Inside a robot's hollow head a mirrorless camera of 620 g looks out through the face. Design its mount; 150 a year.

Datum: the neck's axis, on the inner floor of the head; x forward.
- The mount is clamped by the four M5 x 16 cap screws that hold the head to the neck, at x ±13, y ±13. They are tightened from above with a long key, with the mount in place.
- Leads come up through a 24 mm hole on the axis.
- Camera: its base lies 53 mm above the floor, with its 1/4-20 socket at x 25. The knurled screw (18 mm head) goes in from below by hand.
- The lens must be set a few millimetres fore and aft to the opening in the face.
- Hard stops of about 2.5 m/s², fore and aft.

A shelf 53 mm above a clamped base, open at one side for fingers, is a C bent from a single strip. In 3 mm aluminium it is laser-cut with all its holes and bent twice.

The upright stands at one side, in line with travel. In a stop the camera pushes along its 70 mm length, the stiff direction. The open side lets a hand reach the knurled screw.

The base has four 5.5 mm holes and a 24 mm hole for the leads. The shelf has four 10 mm holes straight above the screws. The key goes through them, so the head can be tightened with the mount in place. The camera's screw runs in a slot of 14 x 6.8 mm along x, which gives almost 4 mm of setting each way.

CAD program (build123d, mm):

```python
"""Camera bracket.

z = 0 is the head's inner floor. The neck's axis stands at x = -30, so each x here is the brief's less 30.
"""

from itertools import product as pairs
from build123d import *

SHELL_WALL = 4
CHIN_Z = 1329
COLUMN_X = -30
NECK_BORE = 24
NECK_SCREW = 13
CAMERA_X = -5
CAMERA_SHELF_Z = 1386
CAMERA_BRACKET = (-52, 18, 22, 3)  # back, front, half width, thickness


def folded(points, t, r):
    """The section of a sheet t thick whose middle follows the points, bent with an inner radius r."""
    ways = [(Vector(b) - Vector(a)).normalized() for a, b in zip(points, points[1:])]
    lefts = [Vector(-w.Y, w.X) for w in ways]
    shifts = [lefts[0], *((a + b) / (1 + a.dot(b)) for a, b in zip(lefts, lefts[1:])), lefts[-1]]
    sides = {side: [Vector(p) + shift * side * t / 2 for p, shift in zip(points, shifts)] for side in (1, -1)}
    with BuildSketch() as section:
        Polygon(*sides[-1], *sides[1][::-1], align=None)
        for k, (a, b) in enumerate(zip(ways, ways[1:]), 1):
            for side in (1, -1):
                fillet(section.vertices().sort_by_distance(sides[side][k])[0], r if a.cross(b).Z * side > 0 else r + t)
    return section.sketch


def grid(xs, ys, z=0):
    return [(x, y, z) for x, y in pairs(xs, ys)]


def both(value):
    return -value, value


def neck_screws(z):
    return grid((COLUMN_X - NECK_SCREW, COLUMN_X + NECK_SCREW), both(NECK_SCREW), z)


CAMERA_RISE = CAMERA_SHELF_Z - CHIN_Z - SHELL_WALL

back, front, half, t = CAMERA_BRACKET
with BuildPart() as bracket:
    with BuildSketch(Plane.YZ.offset(back)):
        add(folded([(-half, t / 2), (half + 2 * t, t / 2), (half + 2 * t, CAMERA_RISE - t / 2), (-half, CAMERA_RISE - t / 2)], t, t))
    extrude(amount=front - back)
    with BuildSketch():
        with Locations(neck_screws(0)):
            Circle(2.75)
        with Locations((COLUMN_X, 0)):
            Circle(NECK_BORE / 2)
    extrude(amount=t, mode=Mode.SUBTRACT)
    with BuildSketch(Plane.XY.offset(CAMERA_RISE)):
        with Locations(neck_screws(0)):
            Circle(5)  # the key reaches the neck's screws through these
        with Locations((CAMERA_X, 0)):
            SlotOverall(14, 6.8)  # for the 1/4-20 UNC tripod screw
    extrude(amount=-t, mode=Mode.SUBTRACT)

result = bracket.part
```
